Inside a stage light, a lens carrier slides on two rods above a pair of heat sinks. This part holds the rods' lower ends and the motor, ties the sinks together, and keeps fan-blown dust from the optics along its side. Datum: x from the centreline, v up the slope from the lens row, h up from the sinks' face.

- Sinks: M4 threads at x ±31.5 and ±196.9, v -51. They end at v -60.
- Rods: 6 mm, M3 tapped ends, axes at x ±63, h 21, ending at v -33. They must align to the carrier's bushes.
- The carrier's collars must stop at v -33.
- Motor: size 11, 28 mm square, on the lower side; axis x 0, h 21; 22 mm pilot, M2.5 on a 23 mm square.
- A foam strip, 8 mm thick and 15 wide, hangs from a face at h 49.5, centred on v -38. Squeeze it by about a third.
- Bulkheads' inner faces: x ±241.
- 2,000 a year.

One folded channel can be bracket, stop and dust screen at once. It is 2 mm 5052 aluminium, laser cut and bent twice, left bare because it is out of sight in a dry housing.

The web's upper face is at v -33, where the rods end and the collars stop. It runs 479 mm, almost from bulkhead to bulkhead, to screen the whole row. A 26 mm foot lies across both sinks under four M4 screws. The top flange, at h 44.1, leaves 5.4 mm for the 8 mm foam, a squeeze of 2.6 mm.

Both flanges turn downhill, away from the carrier. The motor sits between them, 5 mm clear of the foot.

The pilot hole is 22.3 mm, which centres the motor. The rods' M3 screws pass through 3.4 mm holes, so the rods can settle to the bushes before they are tightened and the carrier doesn't bind.

CAD program (CadQuery, mm):

```python
"""Motor rail. A folded channel that ties the heat sinks together, holds the guide rods' lower ends, carries the motor and screens the optics.

It is drawn with x and y as the brief's x and v, and z as its h less 55; then it is tilted 42 degrees and moved to its place in the light.
"""

import cadquery as cq

HALF = 242.5  # the bulkheads' outer faces, and the ends of the panels
SKIN = 2
ANGLE, PITCH = 42, 63
SLOPE = (0, -103, 203.5)
FRAME_T = 2
SURROUND_T = 3.5
SINK_W = -55
SINK_L = 120
FIN_PITCH = PITCH / 8
CARRIER_V = 22
GUIDE_W = -34
STROKE = 12
COLLAR_T = 5
RAIL_V = CARRIER_V + COLLAR_T + STROKE / 2
GASKET_V, GASKET_W, GASKET_T, SQUEEZE = -38, 15, 8, 2.6  # a dust screen, not a water seal
MOTOR_PILOT, MOTOR_HOLES = 22, 23  # NEMA 11 face
RAIL_HOLES = [(side * n * FIN_PITCH, -51) for side in (-1, 1) for n in (4, 25)]
CLEAR = {2.5: 2.9, 3: 3.4, 4: 4.5, 5: 5.5, 6: 6.6}

high, length = -FRAME_T - SURROUND_T - GASKET_T + SQUEEZE, HALF - 3
lip = GASKET_V - GASKET_W / 2 - 1
foot = -(SINK_L / 2 - 1)
bend = 2 * SKIN  # outer radius; the inner one is less by the sheet's thickness
inner = bend - SKIN

# The folded sheet, in the slope's frame: x along the rail, y up the slope, z out of it
part = (
    cq.Workplane("YZ")
    .moveTo(foot, SINK_W)
    .lineTo(-RAIL_V - bend, SINK_W)
    .tangentArcPoint((bend, bend))
    .lineTo(-RAIL_V, high - bend)
    .tangentArcPoint((-bend, bend))
    .lineTo(lip, high)
    .lineTo(lip, high - SKIN)
    .lineTo(-RAIL_V - bend, high - SKIN)
    .tangentArcPoint((inner, -inner))
    .lineTo(-RAIL_V - SKIN, SINK_W + bend)
    .tangentArcPoint((-inner, -inner))
    .lineTo(foot, SINK_W + SKIN)
    .close()
    .extrude(length, both=True)
)

# Screws into the heat sinks
part = part.cut(
    cq.Workplane("XY", origin=(0, 0, SINK_W - SKIN))
    .pushPoints(RAIL_HOLES)
    .circle(CLEAR[4] / 2)
    .extrude(4 * SKIN)
)

# Guide rods, motor pilot and motor screws
web = cq.Workplane("XZ", origin=(0, -RAIL_V + SKIN, GUIDE_W))
part = (
    part
    # the rods are set to the bushes before these screws are tightened
    .cut(web.rarray(2 * PITCH, 1, 2, 1).circle(CLEAR[3] / 2).extrude(3 * SKIN))
    .cut(web.circle((MOTOR_PILOT + 0.3) / 2).extrude(3 * SKIN))
    .cut(web.rarray(MOTOR_HOLES, MOTOR_HOLES, 2, 2).circle(CLEAR[2.5] / 2).extrude(3 * SKIN))
)

result = part.rotate((0, 0, 0), (1, 0, 0), ANGLE).translate(SLOPE)
```
